An operator at a rotary table wants to see at a glance when the faceplate stands at zero. This part is the moving mark on the rim; a fixed pointer on the body is the other half.

- Faceplate: 250 mm in diameter. A T-slot runs out at its rim, with a 12 mm neck and an undercut 20 mm wide and 8 mm high. The slot's floor lies 20 mm below the front face.
- An M5 thread, 9 mm deep, stands in that floor 114 mm from the axis.
- Pointer: centred 137 mm from the axis, its front 10 mm behind the plane of the slot's floor.
- The machine table lies 160 mm from the axis and must be cleared.
- Nothing may stand in front of the faceplate.
- It carries no load but coolant and chips. 300 a year.

The T-slot already holds a part square, so the dog gets a tongue that fits it: 19.7 mm wide in the 20 mm undercut and 5 mm thick under its 8 mm height. One M5 screw through the tongue is then enough, and its head stays inside the slot.

Outside the rim the tongue ends in a round head, 22 mm in diameter and 7 mm thick, centred 137 mm from the axis so that it stands over the pointer. It clears the rim by 1 mm and the pointer by 10 mm. It sweeps a radius of 148 mm, which leaves 12 mm to the machine table, and its front lies 13 mm below the plate's face.

With no load to carry, mild steel S235 does. It is milled in one piece and blackened, so that it shows dark against the bright plate.

The part in CadQuery (millimetres):

```python
"""Home dog. It stands over the pointer when the table is at home; the servo's absolute encoder keeps that place.

The faceplate's axis is x = y = 0. z = 0 is the body's front face, 42 mm behind the faceplate's front, and z grows toward the back."""

import cadquery as cq

CLEAR = {3: 3.4, 4: 4.5, 5: 5.5, 6: 6.6, 8: 9, 10: 11}
HOME_R = 137
PLATE_FRONT = -42
SLOT_DEPTH = 20
TEE_W = 20
SLOT_FLOOR = PLATE_FRONT + SLOT_DEPTH
DOG_D = 22
DOG_Z = (-29, SLOT_FLOOR)
DOG_SCREW = 114
TONGUE_T = 5
TONGUE_FROM = 106

tongue = (
    cq.Workplane("XY", origin=((TONGUE_FROM + HOME_R) / 2, 0, SLOT_FLOOR))
    .rect(HOME_R - TONGUE_FROM, TEE_W - 0.3)
    .extrude(-TONGUE_T)
    .edges("|Z")
    .fillet(2)
    .faces(">Z")
    .workplane(origin=(DOG_SCREW, 0, SLOT_FLOOR))
    .hole(CLEAR[5])
)

dog = (
    cq.Workplane("XY", origin=(HOME_R, 0, DOG_Z[0]))
    .circle(DOG_D / 2)
    .extrude(DOG_Z[1] - DOG_Z[0])
    .union(tongue)
)

result = dog
```
